A sheet-steel control box needs a dust seal between its door and the raised lip round its opening.
- Lip: a 1.2 mm thick edge. Its centre line forms a rectangle 215.2 x 265.2, centred on the door.
- Gap from the lip's edge to the door's inner face, shut: 2.8 mm.
- Door inside: 243.6 x 297.6 between its flanges.
- One quarter-turn lock and two hinges hold the door, so closing must stay light.
- The seal stays on the door when it is lifted off.
- Indoor air, no water. One per box, 10 boxes a year.

With a single lock the seal has to be soft, so it is closed-cell foam. At 4 mm thick it is pressed by the lip to 2.8, a squeeze of 1.2 mm or 30%. That takes up some unevenness in a folded door without a hard push.

The strip is 10 wide and centred on the lip, so the edge can be almost 4.5 mm off to either side and still land on foam. That covers hinge play and welding error. The frame measures 225.2 x 275.2 outside and 205.2 x 255.2 inside, well within the door's flanges.

It is cut as one closed frame from sheet, so no corner has a joint that could open. For ten a year the cutter needs only a drawing. The flat back is glued to the door.

CAD program (build123d, mm):

```python
"""Door gasket."""

from build123d import *

SIDES = (-1, 1)
CUT = Mode.SUBTRACT
BOX_W = 250
BOX_H = 300
SHEET = 1.2
FRAME = 18
GASKET_T, GASKET_W = 4, 10


def about(size, middle=0):
    return middle - size / 2, middle + size / 2


def shape(corners, plane=Plane.XY):
    """A sketch through corners (u, v), or (u, v, radius) where one is rounded."""
    with BuildSketch() as flat:
        Polygon(*[c[:2] for c in corners], align=None)
        for u, v, radius in (c for c in corners if len(c) == 3):
            fillet(flat.vertices().sort_by_distance((u, v, 0))[0], radius)
    return plane * flat.sketch


def slab(corners, plane, thickness, mode=Mode.ADD):
    extrude(shape(corners, plane), thickness, dir=plane.z_dir, mode=mode)


def oblong(us, vs, radius=0):
    return [(u, v, radius) if radius else (u, v) for u, v in ((us[0], vs[0]), (us[1], vs[0]), (us[1], vs[1]), (us[0], vs[1]))]


GASKET_OUTLINES = [oblong(about(BOX_W - 2 * FRAME + SHEET + s * GASKET_W), about(BOX_H - 2 * FRAME + SHEET + s * GASKET_W), 3) for s in SIDES]

with BuildPart() as gasket:
    slab(GASKET_OUTLINES[1], Plane.XY, GASKET_T)
    slab(GASKET_OUTLINES[0], Plane.XY, GASKET_T, CUT)

result = gasket.part
```
